- Keeps a glass globe centred in its metal ring and off the metal, in a flameproof ceiling lamp.
- Datum: the ring's shoulder, z = 0, facing up.
- Ring: pocket Ø175 above the shoulder; bore Ø160 below it, 5.5 mm deep.
- Glass: lip Ø172 with its underside at z = 1.5; body Ø154 just below the lip, Ø153.8 at the bottom of the bore.
- Wet silicone cement is laid round the lip afterwards and must not run down.
- A gas explosion presses the lip down with 15.4 kN.
- Warm from a 60 W bulb; salt air outside.
- Quantity: 1,500 a year.

One L-shaped silicone ring does both jobs. Silicone takes the warmth and suits the cement.

The collar stands in the 3.0 to 3.1 mm gap between glass and bore. It is 3.7 mm thick when free, so it is squeezed 16 to 18 %, enough to centre the globe by itself. It is as long as the bore, 5.5 mm.

The flange is 1.5 mm thick and fills the space under the lip. It reaches the pocket's wall at 175 mm and so forms a floor for the wet cement. It is not squeezed at rest; the cement seals there. In an explosion the lip bears on the shoulder between 80 and 86 mm radius: 15,400 N / 3,130 mm² = 4.9 MPa, spread by the rubber.

The section has no undercut, so a simple mould parted at the flange makes it.

The model, in FreeCAD:

```python
"""Globe gasket. Drawn free. Its collar, squeezed between glass and ring, centres the globe; its flange cushions the lip and is the cement's floor."""

import FreeCAD as App
import Part
from FreeCAD import Vector

RETAINER_STEP = 5
RING_H = 22.5
RING_BORE = 160
POCKET_D = 175
POCKET_H = 17
LIP_T = 9
GASKET_BORE = 152.6
BED = (POCKET_H - RETAINER_STEP - LIP_T) / 2  # gasket under the lip, cement over it

bore, collar, flange, foot = GASKET_BORE / 2, RING_BORE / 2, POCKET_D / 2, POCKET_H - RING_H

result = (
    Part.makeCylinder(collar, -foot, Vector(0, 0, foot))
    .fuse(Part.makeCylinder(flange, BED))
    .cut(Part.makeCylinder(bore, BED - foot + 2, Vector(0, 0, foot - 1)))
    .removeSplitter()
)
Part.show(result)
```
